In a robot's forearm three drive shafts lie one inside the other; this gear drives the middle one. Zero is the rear face of its teeth, forward positive.

A motor pinion of 52 teeth, module 2, spans 0 to 16 mm at a centre distance of 130 mm. It peaks at 76 Nm and runs to 3,000 rpm. The driven shaft is 40 mm across, starts at +12 and has a 12 mm low-form key from +16 to +48.

The gear runs in a ball bearing 55 × 80 × 13 at +19 to +32, held by the gear ahead. In turn it holds the outer ring of the inner shaft's bearing, 55 mm outside, at 0 to +10. Neighbouring teeth end at −2 and begin at +19. Past the bearing the room is 64 mm across and ends at +52. Grease lubricated, 300 a year.

The pinion and centre distance leave 78 teeth and a step of 1.5, so the gear carries up to 114 Nm, or 1.46 kN at the teeth. On a 16 mm face that is about 100 MPa at the root, light for case-hardened 16MnCr5. The gear is turned, broached, hobbed, hardened and ground.

There is no room for separate bearing carriers, so the gear is one. Its hub steps from a 62 mm shoulder at +19 down to a 55 mm seat for its own bearing. The rear face is bored 55 mm, 10 mm deep, for the inner shaft's bearing, with a 49 mm relief behind it to clear that bearing's inner ring.

The hub runs to +50, 2 mm short of the room's end, which gives the press fit 38 mm of length. The bore is 0.04 mm under the shaft. The low key cuts only 2.2 mm into the hub and leaves 5.3 mm of wall over it.

CAD program (build123d, mm):

```python
"""J5 gear."""

import math
from collections import namedtuple
from build123d import *

LEAD_IN = 0.8
RING_FIT = 0.02  # the interference of a turning bearing ring
WAY = {"+X": (1, 0, 0), "-X": (-1, 0, 0), "+Y": (0, 1, 0), "-Y": (0, -1, 0), "+Z": (0, 0, 1), "-Z": (0, 0, -1)}


def tight(d):
    """The interference of a press fit between ground faces: twice IT6, or more."""
    return round(0.02 + 0.0004 * d, 2)


def polar(r, angle):
    return r * math.cos(math.radians(angle)), r * math.sin(math.radians(angle))


def rect(x0, x1, y0, y1, r=0):
    return [(x0, y0, r), (x1, y0, r), (x1, y1, r), (x0, y1, r)]


def bends(corners, inset=0):
    """For corners (x, y, radius), moved in by inset: where each corner's arc starts, its middle and its end."""
    points = [Vector(c[0], c[1]) for c in corners]
    hand = math.copysign(1, sum(a.cross(b).Z for a, b in zip(points, points[1:] + points[:1])))
    rows = []
    for k, (point, corner) in enumerate(zip(points, corners)):
        a, b = (point - points[k - 1]).normalized(), (points[(k + 1) % len(points)] - point).normalized()
        turn = math.atan2(a.cross(b).Z, a.dot(b))
        point += Vector(0, 0, hand).cross(a + b) * (inset / (1 + a.dot(b)))
        radius = max(corner[2] - inset * math.copysign(1, turn * hand), 0.4) if len(corner) > 2 and corner[2] else 0
        rows.append((point, a, b, abs(turn), radius * math.tan(abs(turn) / 2)))
    room = [min(1, 0.99 * (p[0] - q[0]).length / max(p[4] + q[4], 1e-9)) for p, q in zip(rows, rows[1:] + rows[:1])]
    arcs = []
    for k, (point, a, b, turn, reach) in enumerate(rows):
        reach *= min(room[k - 1], room[k])
        arcs.append((point - a * reach, point + (b - a).normalized() * reach * math.tan(turn / 4) if reach else None, point + b * reach))
    return arcs


def outline(corners, inset=0):
    """The face inside a polygon with rounded corners."""
    arcs, sides = bends(corners, inset), []
    for (start, middle, end), following in zip(arcs, arcs[1:] + arcs[:1]):
        if middle is not None:
            sides.append(Edge.make_three_point_arc(start, middle, end))
        sides.append(Edge.make_line(end, following[0]))
    face = Face(Wire(sides))
    return face if face.normal_at().Z > 0 else outline(corners[::-1], inset)


def turned(profile):
    """Corners (r, z, radius) revolved about Z."""
    with BuildPart() as part:
        with BuildSketch(Plane.XZ):
            add(outline(profile))
        revolve(axis=Axis.Z)
    return part.part


def prism(corners, axis, start, end, edge=0):
    """Corners drawn straight along an axis, with a radius round both ends."""
    plane, sign = {"X": (Plane.YZ, 1), "Y": (Plane.XZ, -1), "Z": (Plane.XY, 1)}[axis]
    with BuildPart() as part:
        extrude(plane.offset(sign * start) * outline(corners), amount=end - start, dir=WAY["+" + axis])
        if edge:
            rims = part.edges().group_by(Axis((0, 0, 0), WAY["+" + axis]))
            fillet(rims[0] + rims[-1], edge)
    return part.part


def stairs(start, steps):
    ends = [start] + [z for _, z in steps]
    return [(d / 2, z) for k, (d, _) in enumerate(steps) for z in ends[k:k + 2]]


def stepped(start, outside, inside=None, lead=LEAD_IN):
    """The profile of a turned piece from steps (diameter, end), with a lead-in on every outer corner."""
    return broken(stairs(start, outside) + stairs(start, inside or [(0, outside[-1][1])])[::-1], lead)


def broken(corners, lead=LEAD_IN):
    """A profile with its square outer corners chamfered."""
    points, profile = [Vector(*c) for c in corners], []
    for k, point in enumerate(points):
        a, b = point - points[k - 1], points[(k + 1) % len(points)] - point
        size = min(lead, a.length / 2.5, b.length / 2.5)
        square = point.X > 0 and a.normalized().cross(b.normalized()).Z > 0.999
        profile += [point - a.normalized() * size, point + b.normalized() * size] if square else [point]
    return [(round(p.X, 3), round(p.Y, 3)) for p in profile]


MODULE, BACKLASH = 2, 0.1
WRIST_GEAR_TEETH = 78


def flank(module, teeth, backlash, addendum=1):
    """One side of an involute tooth, from root to tip, as (radius, angle from the tooth's middle)."""
    pitch_r = module * teeth / 2
    base, root, tip = pitch_r * math.cos(math.radians(20)), pitch_r - 1.25 * module, pitch_r + addendum * module

    def involute(r):
        angle = math.acos(min(base / r, 1))
        return math.tan(angle) - angle
    half = (math.pi * module / 2 - backlash) / (2 * pitch_r) + involute(pitch_r)
    return [(r, math.degrees(half - involute(r))) for r in ([root, base] if base > root + 0.2 else [root]) + [pitch_r, tip]]


def toothed(module, teeth, backlash=BACKLASH, addendum=1):
    """The face of a spur gear, with a tooth on +X."""
    side, rim = flank(module, teeth, backlash, addendum), []
    for k in range(teeth):
        rising, falling = ([polar(r, 360 * k / teeth + hand * a) for r, a in side] for hand in (-1, 1))
        for points in (rising, falling):
            rim += [Edge.make_line(*points[:2])] * (len(points) > 3) + [Edge.make_three_point_arc(*points[-3:])]
        rim += [Edge.make_line(rising[-1], falling[-1]), Edge.make_line(falling[0], polar(side[0][0], 360 * (k + 1) / teeth - side[0][1]))]
    return Face(Wire(rim))


SHAFT_BEARING = (75, 115, 20)
KEYS = {6: (6, 3.5, 2.8), 8: (7, 4, 3.3), 10: (8, 5, 3.3), 12: (6, 3.9, 2.2), 18: (7, 4.8, 2.3)}  # DIN 6885, the last two in its low form for tubes; by width: height, depth in the shaft, depth in the hub
Gear = namedtuple("Gear", "teeth start end bore key hub length journal recess", defaults=((), ()))  # teeth from start to end on a hub of that length; steps for a bearing on it, and for one in it
WRIST_SHAFT_D = {"J4": 60, "J5": 40, "J6": 20}
WRIST_GEARS = {"J4": Gear(WRIST_GEAR_TEETH, 0, 16, WRIST_SHAFT_D["J4"] - tight(60), 18, 0, 73, [(86, 35), (SHAFT_BEARING[0] + RING_FIT, 73)], [(80, 13), (72, 15), (64, 33)]),
               "J5": Gear(WRIST_GEAR_TEETH, 0, 16, WRIST_SHAFT_D["J5"] - tight(40), 12, 0, 50, [(62, 19), (55, 50)], [(55, 10), (49, 12)]),
               "J6": Gear(WRIST_GEAR_TEETH, 3, 19, WRIST_SHAFT_D["J6"] - tight(20), 6, 30, 31, [(41, 21), (35, 31)])}


def gear_blank(gear, bore=None):
    steps = [(gear.hub, gear.start)] * (gear.start > 0) + [(MODULE * (gear.teeth + 2), gear.end)] + (gear.journal or [(gear.hub, gear.length)] * (gear.end < gear.length))
    return stepped(0, steps, [*gear.recess, (bore or gear.bore, gear.length)], 0.5)


def hub_keyway(bore, width, start, end):
    return prism(rect(0, bore / 2 + KEYS[width][2], -width / 2, width / 2), "Z", start, end)


gear = WRIST_GEARS["J5"]

with BuildPart() as part:
    add(turned(gear_blank(gear)))
    with BuildSketch(Plane.XY.offset(gear.start)):
        Circle(MODULE * (gear.teeth + 4) / 2)
        add(toothed(MODULE, gear.teeth), mode=Mode.SUBTRACT)
    extrude(amount=gear.end - gear.start, mode=Mode.SUBTRACT)
    add(hub_keyway(gear.bore, gear.key, 0, gear.length), mode=Mode.SUBTRACT)

result = part.part
```
